At the rear end of a motor shaft turning at up to 6,000 r/min, this part carries a glass code disc, 20 mm across with a 7 mm hole and 1 mm thick, and a turn-counting magnet of 4 × 1.5 mm that faces a sensor behind it. The shaft end is 4.99 mm in diameter with a flat 2 mm from the axis over its last 4.5 mm; measured from that end, the disc's seat lies 1.5 mm beyond it and must be adjustable by 0.5 mm each way, then lock with an M2.5 × 3 set screw. The disc is centred to 0.003 mm under a camera before its bond is cured, and 30,000 hubs are needed a year.

The hub has to slide, lock and leave the disc free to be centred. I turn it from 6061-T6, which is light and does not short the small magnet's field.

The bore is 5 mm across and 5.8 mm deep. The shaft fills 5.2 mm of it at the middle setting, so the hub can still move 0.5 mm onto the shaft. The set screw sits 2.9 mm from the open end and stays on the flat over the whole adjustment. With a 10 mm outside diameter, the 3 mm screw ends flush when it bears on the flat.

The disc rests on a shoulder 1.6 mm wide. The spigot through it is 6.8 mm, which leaves 0.1 mm all round for centring. The magnet is bonded into a 4.1 mm pocket in the spigot's end, with 0.7 mm of metal between pocket and bore. Total length is 8 mm.

The model, in FreeCAD:

```python
"""Disc hub.

z = 0 is the hub's open end, and z runs toward the disc; at the middle setting the shaft ends at z = 5.2.
DISC_AT, DISC_HUB_AT and SET_SCREW_AT are distances behind the motor's mounting face.
"""

import FreeCAD as App
import Part
from FreeCAD import Vector

LEAD_IN = 0.3
DISC_SEAT_D = 5
DISC_AT = 96
DISC_HUB_D, DISC_HUB_AT, DISC_HUB_L, DISC_HUB_BORE_L = 10, 89.3, 8, 5.8  # it slides 0.5 each way to set the optical gap
DISC_SPIGOT_D = 6.8
SET_SCREW_D = 2.5
SET_SCREW_AT = 92.2
TURN_MAGNET_T = 1.5
TURN_MAGNET_POCKET = 4.1

hub = Part.makeCylinder(DISC_HUB_D / 2, DISC_AT - DISC_HUB_AT)
hub = hub.fuse(Part.makeCylinder(DISC_SPIGOT_D / 2, DISC_HUB_L)).removeSplitter()
hub = hub.cut(Part.makeCylinder(DISC_SEAT_D / 2, DISC_HUB_BORE_L))
hub = hub.cut(Part.makeCone(DISC_SEAT_D / 2 + LEAD_IN, DISC_SEAT_D / 2, LEAD_IN))
hub = hub.cut(Part.makeCylinder(TURN_MAGNET_POCKET / 2, TURN_MAGNET_T, Vector(0, 0, DISC_HUB_L - TURN_MAGNET_T)))
hub = hub.cut(Part.makeCylinder(SET_SCREW_D / 2, DISC_HUB_D, Vector(0, 0, SET_SCREW_AT - DISC_HUB_AT), Vector(0, 1, 0)))

result = hub.removeSplitter()
Part.show(result)
```
